- One of two arms that swing a load lock's lid open by 55°. Measures run from the pivot, which lies 430 mm behind the part's origin and 230 above it.
- Pins, 20 mm, which must turn with the arms: the pivot, and the air cylinder's pin 85 mm behind it at the same height. Both have flats on top.
- Lid: top face 35 mm below the pivot, rear edge 67 mm ahead. It hangs on two 10 mm shoulder screws, 100 and 260 mm ahead; their 16 mm heads, 7 high, bear 40 mm above the lid. It must be free to settle 2.5 mm onto its seal.
- Cover: M4 screws from the side, 130 and 280 mm ahead, 2 below the pivot. Its roof is 28.5 mm above the pivot, and it leaves room for the arm from 298 mm ahead to 113.5 mm behind.
- Room: 20.5 mm between hinge plate and cover.
- Load: the cylinder turns each arm with up to 145 N m.
- 40 a year.

An arm that held the lid rigidly would fight the seal, since hinge and rim never agree exactly. So the arm's sole stays 2.5 mm above the lid, which hangs by its shoulder screws in 10.5 mm holes and finds its own seat.

The outline is laser-cut from 20 mm 304 plate, as thick as the gap allows. Milling then adds the screw holes, with 17 mm counterbores 15 mm deep that sink the heads below the top edge.

Those counterbores leave only 1.5 mm of wall at each side, so that is the weakest section. The arm is 52.5 mm high there. Even if the full 145 N m reached it, the stress would be 145 000 / 2280 mm³ = 64 MPa, under a third of 304's yield.

Set screws from the top edge press on the pins' flats, so the pins turn with the arm and do not wear its bores. The side threads for the cover go right through, and one part serves left and right.

CAD program (CadQuery, mm):

```python
"""Lid arm, drawn in the load lock's frame: x runs to the rear and y up, the pivot lies at PIVOT, and z = 0 is the middle of the plate."""

import cadquery as cq

LOCK_H = 148
RIM_T = 19
RIM_TOP = LOCK_H + RIM_T
LID, LID_T, LID_COVER_H = (-693, 9, -337, 363), 28, 25
LID_FLOAT, SHOULDER_L = 2.5, 40  # the lid hangs so far under its arms, and finds its own seat
PIVOT = (430, 230)
TAIL = (515, 230)
HOOD_FRONT = 128
ARM_T = 20
PIN_D = 20
ARM_SCREWS, HOOD_SCREWS = (170, 330), (150, 300)

LID_TOP = RIM_TOP + LID_T
HOOD_Z = LID_TOP + LID_COVER_H

top, under, sole = PIVOT[1] + 20, PIVOT[1] - 20, LID_TOP + LID_FLOAT

arm = (
    cq.Workplane("XY")
    .moveTo(HOOD_FRONT + 8, sole)
    .lineTo(LID[3], sole)
    .lineTo(LID[3] + 37, under)
    .lineTo(TAIL[0], under)
    .threePointArc((TAIL[0] + 20, TAIL[1]), (TAIL[0], top))
    .lineTo(HOOD_FRONT + 8, top)
    .close()
    .extrude(ARM_T / 2, both=True)
)

# Pin holes and hood screws, across the arm
arm = (
    arm.copyWorkplane(cq.Workplane("XY", origin=(0, 0, ARM_T / 2)))
    .pushPoints([PIVOT, TAIL])
    .hole(PIN_D)
    .pushPoints([(y, HOOD_Z + 8) for y in HOOD_SCREWS])
    .hole(4)
)

# Set screws of the pins and shouldered lid screws, from the top edge
arm = (
    arm.copyWorkplane(cq.Workplane("ZX", origin=(0, top, 0)))
    .pushPoints([(0, spot[0]) for spot in (PIVOT, TAIL)])
    .hole(6, 20)
    .pushPoints([(0, y) for y in ARM_SCREWS])
    .cboreHole(10.5, 17, top - LID_TOP - SHOULDER_L)
)

result = arm
```
